The side wall of a storage cabinet has a narrow bay at its front, with controls behind it on one side. This panel closes the bay, braces the frame and comes off for service. The same part serves both side walls, turned half round.

Datum: the first post's middle, and the floor.
- The second post is 580 mm away. Posts and beams are 40 mm profiles with an 8 mm slot along the middle of their outer faces.
- The beams' middles lie at 60 and 2,475 mm. The frame spans 40 to 2,495 mm.
- A neighbouring panel may share either post's slot. Its round screw tabs, 22 mm across, are centred on the slot: at 250, 950, 1,650 and 2,350 mm on the first post, and at 200, 900, 1,600 and 2,300 mm on the second.
- One fitter must be able to lift it.
- Yearly need: 600.

Two panels meet over one slot, so they can't both have screws along a straight edge there. This one stops 1.5 mm short of each post's middle and reaches the slot with four round tabs on each side. They stand 50 mm from the neighbour's tabs. Notches of 14 mm radius leave 3 mm round those.

A laser cuts this outline at no extra tooling cost, and the panel needs no bend. It is 1.5 mm steel, powder coated, and weighs about 17 kg.

Ten holes of 6.6 mm take M6 screws: eight in the tabs and one in the middle of each beam. With all four edges held, the flat sheet works as a shear panel and keeps the bay square.

There is no window, as controls stand behind it on one side.

The part in CadQuery (millimetres):

```python
"""Service panel."""

import cadquery as cq

CLEAR = {3: 3.4, 4: 4.5, 5: 5.5, 6: 6.6, 8: 9}  # ISO 273, medium
BAY = 960
UPRIGHT_Y = [625 + BAY * k for k in range(5)]
PROFILE = 40  # frame profile 40 x 40, slot 8
HALF = PROFILE / 2
BASE_Z = 60
ROOF_Z = 2475
FRONT_Y = 25
POST_Y = [FRONT_Y + PROFILE] + [y + HALF for y in UPRIGHT_Y]
SKIN = 1.5
PANEL_Z = (40, 2495)
PANEL_GAP = 3
WALL_TAB_R, WALL_TAB_Z, WALL_TAB_STEP = 11, range(200, 2301, 700), 50  # the tabs of two neighbours take turns over a post's slot


def wall_screws(width):
    """Four in each post, then one in each beam."""
    return [(k * width, z + k * WALL_TAB_STEP) for k in (0, 1) for z in WALL_TAB_Z] + [(width / 2, z) for z in (BASE_Z, ROOF_Z)]


width = POST_Y[1] - POST_Y[0]

wall = (
    cq.Workplane("YZ")
    .moveTo(width / 2, sum(PANEL_Z) / 2)
    .rect(width - PANEL_GAP, PANEL_Z[1] - PANEL_Z[0])
    .extrude(SKIN)
)
tabs = cq.Workplane("YZ").pushPoints(wall_screws(width)[:-2]).circle(WALL_TAB_R).extrude(SKIN)
notches = (
    cq.Workplane("YZ")
    .pushPoints([(width - y, z) for y, z in wall_screws(width)[:-2]])
    .circle(WALL_TAB_R + PANEL_GAP)
    .extrude(SKIN)
)
holes = cq.Workplane("YZ").pushPoints(wall_screws(width)).circle(CLEAR[6] / 2).extrude(SKIN)

result = wall.union(tabs).cut(notches).cut(holes)
```
